- Passes the force of two nested coil springs to a pull rod.
- Rod: 50 mm, with a shoulder from which an M36 thread runs on. A nut 55 mm across flats clamps this part against the shoulder. Datum: the shoulder, springs on the positive side.
- Outer spring: 336 mm outside, 29 mm wire, its end at 0.
- Inner spring: 270 mm outside, 24 mm wire, its end at +12. Both need centring.
- The case round it is 372 mm in bore. With the rod fully in, the cast corner of its floor is a 60 mm radius, centred 126 mm from the axis at +20. Further along, two trunnion bosses stand into the bore, to 174 mm from the axis; on a long stroke the part passes between them.
- Force 5.5 to 31 kN, every arm movement.
- Closed, greased case.
- 400 a year.

At 31 kN this is a disc held in the middle and loaded near its rim. I turn it from C45, 22 mm thick where the nut clamps it. Bending across the diameter averages about 54 MPa. The 36.5 mm hole raises that locally, and C45 has room for it.

The outer spring sits on a 336 mm face round a 276 mm spigot. The inner one sits 12 mm higher, round a 220 mm spigot. One part centres both and keeps them from rubbing.

With the rod fully in, the back edge is the tight place. A full 336 mm disc, 22 mm thick, would come within 1 mm of the case's cast corner, less than a casting varies. I step the back down to 296 mm, which leaves a rim 10 mm thick and about 8 mm of clearance. Further along, the rim passes the trunnion bosses with 6 mm on each side.

A 190 mm recess on the spring side brings the floor down to the rod's shoulder and saves nearly 6 kg.

CAD program (OpenSCAD, mm):

```openscad
// Spring seat.

$fn = 360;

// they centre both springs; the same sizes serve at the springs' far ends
OUTER_SPIGOT = 276;
INNER_SPIGOT = 220;
SPRING_STEP = 12;

start = -22;
top = 26;
foot = 296;    // stepped, to clear the case's cored floor
foot_end = -10;
flange = 336;
bore = 36.5;
recess = 190;  // from z = 0 up
edge = 1;      // chamfer

// The half section: (radius, z)
module section() {
    polygon([
        // outside, upwards
        [foot / 2 - edge, start],
        [foot / 2, start + edge],
        [foot / 2, foot_end],
        [flange / 2 - edge, foot_end],
        [flange / 2, foot_end + edge],
        [flange / 2, -edge],
        [flange / 2 - edge, 0],
        [OUTER_SPIGOT / 2, 0],
        [OUTER_SPIGOT / 2, SPRING_STEP - edge],
        [OUTER_SPIGOT / 2 - edge, SPRING_STEP],
        [INNER_SPIGOT / 2, SPRING_STEP],
        [INNER_SPIGOT / 2, top - edge],
        [INNER_SPIGOT / 2 - edge, top],
        // bore, downwards
        [recess / 2 + edge, top],
        [recess / 2, top - edge],
        [recess / 2, 0],
        [bore / 2 + edge, 0],
        [bore / 2, -edge],
        [bore / 2, start + edge],
        [bore / 2 + edge, start]
    ]);
}

module spring_seat() {
    rotate_extrude() section();
}

spring_seat();
```
